- Joins a lift rotor to its motor and carries the rotor's hub 16 mm above the motor's bell.
- Datum: the bell's top face and the shaft axis.
- Motor side: a flat seat 36 mm across, a centring boss 10 mm across and 3 mm high, and four M3 threads on a 20 mm circle.
- Rotor side: a hub 30 mm across and 8 mm thick, with a 10 mm bore and four holes on the same 20 mm circle. The screws run from above the hub into the bell.
- Thrust 70 N, torque 2.5 N m peak, 3,700 rpm. The rotor must run true.
- Open to air and dust, −10 to 40 °C.
- Four per aircraft: 400 a year.

Running true at 3,700 rpm decides the process: turned 6061, with a centring fit at each end.

Below, a 10 H7 recess fits over the bell's boss. Above, a 10 g6 spigot, 5 mm high, enters the hub's bore. The recess is 8 mm deep, so the adapter seats on its face and not on the boss.

A 10.1 mm recess and a 9.9 mm spigot would be too loose to make the rotor run true. With 0.1 mm of play in each, the rotor could sit 0.05 + 0.05 = 0.1 mm off the shaft axis, and the screws' clearance holes don't centre it. So the recess is 10 H7 and the spigot 10 g6, both measured after anodising. The motor's designer is asked for a boss of 10 g6, and the rotor's designer for a bore of 10 H7. Each fit then has at most 0.015 + 0.014 = 0.029 mm of play, and the rotor sits within 0.03 mm of the axis.

The lower flange is 36 mm across, to use the motor's whole seat against rocking. The top is 30 mm, like the hub. Between them the body narrows to 26 mm to save weight, which still leaves 1.4 mm outside the screw holes.

Four 3.2 mm holes pass straight through, so the same screws clamp rotor and adapter. At peak torque each screw's share is 2.5 N m / (4 × 10 mm) = 63 N, which clamping friction can carry. Anodising protects the open surface.

The model, in CadQuery:

```python
"""Rotor adapter."""

import cadquery as cq

HUB_D = 30
HUB_CIRCLE = 20
HUB_PILOT = 10
RECESS_D = HUB_PILOT + 0.01  # H7 after anodising, over the bell's boss
SPIGOT_D = HUB_PILOT - 0.01  # g6 after anodising, in the hub's bore
ADAPTER_H = 16

ADAPTER = (
    (RECESS_D / 2, 0.5), (RECESS_D / 2 + 0.5, 0), (18, 0), (18, 2.5), (13, 6.5), (13, 10), (HUB_D / 2, 13), (HUB_D / 2, ADAPTER_H),
    (SPIGOT_D / 2, ADAPTER_H), (SPIGOT_D / 2, ADAPTER_H + 4.5), (SPIGOT_D / 2 - 0.5, ADAPTER_H + 5), (0, ADAPTER_H + 5), (0, 8), (RECESS_D / 2, 8),
)  # fmt: skip

adapter = (
    cq.Workplane("XZ")
    .polyline(ADAPTER)
    .close()
    .revolve(360, (0, 0), (0, 1))
    .copyWorkplane(cq.Workplane("XY"))
    .polarArray(HUB_CIRCLE / 2, 45, 360, 4)
    .circle(3.2 / 2)
    .cutBlind(ADAPTER_H)
)

result = adapter
```
